In an EV connector, this contact joins a cable core to one of the car's pins. Axis z runs back from the connector's rim, mm.
- Pin: 6 across, enters from the front. 32 A for hours.
- A bought louvred spring band makes the contact: 12 long, 6.9 across its rims.
- Core: 6 mm2 fine copper strands, crimped on from behind.
- Housing: a blind bore, 9.85 at z 40 before its lead-in is cut, narrowing by 0.6 degrees a side to its floor at z 11.8. The lead-in, for an O-ring, widens it from z 39 to 10.5 at its mouth (z 40). A pin hole leads through the floor.
- From behind, a sleeve enters the bore as far as z 36 and stops the contact. Its own bore is 6.5 there and it reaches back to z 53.
- The contact must give a little to follow its pin.
- Rain that enters at the front must not get past it.
- 16,000 a year.

The crimp needs ductile metal and the band does the springing, so soft brass C260 serves, silver plated for the contact. A round part with a groove and a recess is turned, in two set-ups.

It runs from z 12 to z 50. A collar 9.5 across, from z 32 to 36, stops against the sleeve; 0.2 is left at the floor, and the contact rocks on this short collar to follow the pin.

The band sits in a recess 6.9 across and 12.3 long, behind a 1 mm lip. The 8.5 body leaves 0.8 of wall there, or 19.4 mm2. The barrel, 6 outside and 3.5 inside, has 18.7 mm2: 32 / 18.7 = 1.7 A/mm2 at the weakest section.

The collar's groove holds an 8 x 1 O-ring on an 8.1 root. The housing is 9.72 there, so the cord has 0.81 of room and is squeezed by about a fifth. The brass is solid behind the pin bore, so no water passes through it.

The model, in FreeCAD:

```python
"""Power socket."""

import FreeCAD as App
import Part
from FreeCAD import Vector
from math import radians, tan

POWER = dict(pin=6, start=12, body=8.5, collar=9.5, ring=8, barrel=6, bore=3.5, band=12)
PIN_PLAY = 0.2
BAND_LIP = 1
BAND_ROOM = 0.9
BAND_PLAY = 0.3
COLLAR_Z = 32
SHOULDER_Z = 36
BARREL_L = 14
CRIMP_L = 11
GROOVE_W = 1.4
RING_STRETCH = 0.1
GROOVE_Z = (COLLAR_Z + SHOULDER_Z) / 2
CRIMP_Z = SHOULDER_Z + BARREL_L
c = POWER

r, recess, root, point = (c["pin"] + PIN_PLAY) / 2, (c["pin"] + BAND_ROOM) / 2, (c["ring"] + RING_STRETCH) / 2, tan(radians(20))
body, collar, barrel, bore = [c[size] / 2 for size in ("body", "collar", "barrel", "bore")]
profile = [(r + 0.4, c["start"]), (body, c["start"]), (body, COLLAR_Z - 1), (collar, COLLAR_Z), (collar, SHOULDER_Z), (barrel, SHOULDER_Z),
           (barrel, CRIMP_Z), (bore, CRIMP_Z), (bore, CRIMP_Z - CRIMP_L), (0, CRIMP_Z - CRIMP_L - point * bore),
           (0, COLLAR_Z + point * r), (r, COLLAR_Z), (r, c["start"] + 0.4)]
wire = Part.makePolygon([Vector(x, 0, z) for x, z in profile + profile[:1]])
contact = Part.Face(wire).revolve(Vector(0, 0, 0), Vector(0, 0, 1), 360)

# recess for the band
contact = contact.cut(Part.makeCylinder(recess, c["band"] + BAND_PLAY, Vector(0, 0, c["start"] + BAND_LIP)))

# O-ring groove
groove_at = Vector(0, 0, GROOVE_Z - GROOVE_W / 2)
groove = Part.makeCylinder(collar + 1, GROOVE_W, groove_at).cut(Part.makeCylinder(root, GROOVE_W, groove_at))
contact = contact.cut(groove)

result = contact
Part.show(result)
```
